Upright middle of a welded I-beam in a frame that carries a 6,500 kg mould. The steel store has no rolled beams. Lengths are from one end of this part, heights from the lower flange's inner face.

- Flanges, 160 mm wide, lie 120 mm apart; both are welded to it along their length.
- Its ends butt against the webs of the frame's end beams, whose faces are 4,792 mm apart.
- Cross beams join its side at mid-length and 1,200 mm either way.
- Shear up to 33 kN at the ends. Mould pads press on the upper flange with 16 kN each.
- A locating bracket is held by two M10 bolts while it is set and welded: at 626 and 726 mm, 97 mm high, screwed in from one side.
- Painted, indoors. 12 a year.

Shear sets the least thickness, and it asks little: 33 kN over 120 × 8 mm is 34 MPa. I take 8 mm S355 flat all the same. At 120/8 = 15 the web is so stocky that it can't buckle under a mould pad, so the beam needs no stiffeners at the pads.

It also gives an M10 thread five turns. The bracket's two bolts only clamp while it is being set and welded, so that is enough, and nobody has to hold a nut on the far side.

The flat is sawn from 120 mm wide stock to 4,792 mm, so only the ends are cut. That length carries the web right up to the end beams' webs, and the shear passes from web to web instead of through the flanges. It stays solid, without lightening holes.

CAD program (build123d, mm):

```python
"""Long web. Its length runs along z from 0; y is the height from mid-height, so the lower flange's inner face lies at y = -60."""

from collections import namedtuple
from functools import cache
from build123d import *

PLATFORM_Z = 570
BEAM_W = 100
BEAM_H = 70
PLATFORM_TOP = PLATFORM_Z + BEAM_H
REST_T = 5
CONE_Y = 1720
FRAME_Z = PLATFORM_TOP + REST_T
FLANGE_W, FLANGE_T, WEB_H, WEB_T = 160, 10, 120, 8
FRAME_BAY = 1200
FRAME_Y = 2 * FRAME_BAY
TAB_BOLTS = [(y, 752) for y in (-50, 50)]
PITCH = {3: 0.5, 4: 0.7, 5: 0.8, 6: 1, 8: 1.25, 10: 1.5, 12: 1.75, 16: 2, 20: 2.5, 24: 3}
LEFT = (-1, 0, 0)
CUT = Mode.SUBTRACT
Bore = namedtuple("Bore", "at along d depth tap blind pitch ream", defaults=(False, False, None, False))


def outline(points, r=0, mode=Mode.ADD):
    """Sketch: a polygon, its corners rounded."""
    face = Face(Wire.make_polygon([(x, y, 0) for x, y in points]))
    face = face if face.normal_at().Z > 0 else Face(Wire.make_polygon([(x, y, 0) for x, y in points[::-1]]))
    add(face.fillet_2d(r, face.vertices()) if r else face, mode=mode)


def mirrored(half):
    """A whole outline from its right half."""
    return half + [(-x, y) for x, y in reversed(half)]


def drill(bores):
    """Drills and taps. A blind thread is drilled three pitches deeper and ends in the drill's point."""
    tools = []
    for b in bores:
        plane = Plane(b.at, z_dir=b.along)
        tools.append(Solid.make_cylinder(b.d / 2, b.depth, plane))
        if b.blind:
            core, deep = (round(b.d - PITCH[b.d], 1) / 2, b.depth + 3 * PITCH[b.d]) if b.tap else (b.d / 2, b.depth)
            tools += [Solid.make_cylinder(core, deep, plane), Solid.make_cone(core, 0, 0.6 * core, plane.offset(deep))]
    add(tools, mode=CUT)


def bar(section, length, mitre=None):
    """A sawn length along z from 0. section: as the saw takes it. mitre: the x at which both mitres give that length."""
    w, h, wall = section.get("w"), section.get("h"), section.get("wall")
    with BuildSketch() as shape:
        if section["type"] in ("round", "tube"):
            Circle(section["d"] / 2)
            if wall:
                Circle(section["d"] / 2 - wall, mode=CUT)
        elif section["type"] == "rect":
            Rectangle(w, h)
        elif section["type"] == "box":
            RectangleRounded(w, h, section["r"])
            RectangleRounded(w - 2 * wall, h - 2 * wall, section["r"] - wall, mode=CUT)
        elif section["type"] == "angle":
            outline([(0, 0), (w, 0), (w, wall), (wall, wall), (wall, h), (0, h)])
        elif section["type"] == "channel":
            outline(mirrored([(w / 2, 0), (w / 2, h), (w / 2 - wall, h), (w / 2 - wall, wall)]))
        else:
            outline(section["outline"])
            for hollow in section.get("holes", []):
                outline(hollow, mode=CUT)
    if mitre is None:
        extrude(shape.sketch, amount=length)
        return
    extrude(shape.sketch.moved(Pos(0, 0, -BEAM_W)), amount=length + 2 * BEAM_W)
    split(bisect_by=Plane((mitre, 0, 0), z_dir=(1, 0, 1)))
    split(bisect_by=Plane((mitre, 0, length), z_dir=(1, 0, -1)))


WEB_FLAT = {"type": "rect", "w": WEB_T, "h": WEB_H}
LONG_L = 2 * FRAME_Y - FLANGE_W
WEB_MORE = FLANGE_W - WEB_T  # a web runs on to the web of the beam that it meets


def flat(section, length, bores=()):
    with BuildPart() as p:
        bar(section, length)
        if bores:
            drill(bores)
    return p.part


LONG_WEB_TAPS = [Bore((WEB_T / 2, z - FRAME_Z - FLANGE_T - WEB_H / 2, (LONG_L + WEB_MORE) / 2 - CONE_Y + y), LEFT, 10, WEB_T, tap=True) for y, z in TAB_BOLTS]


@cache
def make_long_web():
    return flat(WEB_FLAT, LONG_L + WEB_MORE, LONG_WEB_TAPS)


result = make_long_web()
```
